The data logger of a track-measuring trolley lies in the trolley's aluminium arm, under an opening in the top. Its radio sends readings to the riders ahead. This lid closes the opening. Datum: the opening's middle.

- Opening: 50 mm wide, 240 mm long.
- Arm's top: 80 mm wide, flat but for its long edges, which are rounded at 4 mm. A cable gland begins 151 mm from the datum at one end.
- Six M4 threads in the arm, 32 mm either side of the centreline, at 0 and ±115 mm along it.
- A foam gasket under the lid is held to 2 mm by spacers at the screws.
- The radio signal must pass through.
- Rain and full sun.
- Removed with hand tools for service.
- 20 a year.

Metal would shut the radio inside the arm, so the lid has to be plastic, and full sun narrows the choice. ASA stands up to weather without paint. A mould makes no sense for 20 lids a year; a flat plate, routed from 3 mm sheet, needs none. It must not be laser cut: ASA melts at the edges and gives off hydrogen cyanide.

It measures 76 × 270 mm with 4 mm corners. That laps the opening by 13 mm at the sides, 11 mm of it on the flat, and by 15 mm at the ends, for the gasket to seal on. It stays 2 mm inside the arm's sides, where it is less likely to be caught, and 16 mm short of the gland.

Six 4.5 mm holes match the threads and leave a quarter of a millimetre of play around each screw. The spacers take the screws' clamping force, so the plate is not drawn down into the foam there. How evenly it seals over the 115 mm between screws is still to be tested.

The model, in OpenSCAD:

```openscad
// Bay cover. Plastic, to let the radio through.
//
// The opening's middle is at x = 0, y = -105; the lid's underside is on z = 0.

$fn = 96;

BAY_Y = [-225, 15];
BAY_LAP = 15;
BAY_SCREW_X = 32;
BAY_COVER_T = 3;
SIDES = [-1, 1];
CLEAR_M4 = 4.5;
eps = 0.01;

BAY_SCREWS = [
    for (s = SIDES, y = [BAY_Y[0] + 5, (BAY_Y[0] + BAY_Y[1]) / 2, BAY_Y[1] - 5])
        [s * BAY_SCREW_X, y]
];

// A rectangle between two pairs of coordinates.
module panel(u, v, r = 0) {
    translate([u[0], v[0]])
        offset(r = r)
            offset(delta = -r)
                square([u[1] - u[0], v[1] - v[0]]);
}

module holes(points, d, deep) {
    for (p = points)
        translate([p[0], p[1], -eps])
            cylinder(d = d, h = deep + 2 * eps);
}

module bay_plate(t, hole) {
    difference() {
        linear_extrude(t)
            panel([-BAY_SCREW_X - 6, BAY_SCREW_X + 6], [BAY_Y[0] - BAY_LAP, BAY_Y[1] + BAY_LAP], 4);
        holes(BAY_SCREWS, hole, t);
    }
}

bay_plate(BAY_COVER_T, CLEAR_M4);
```
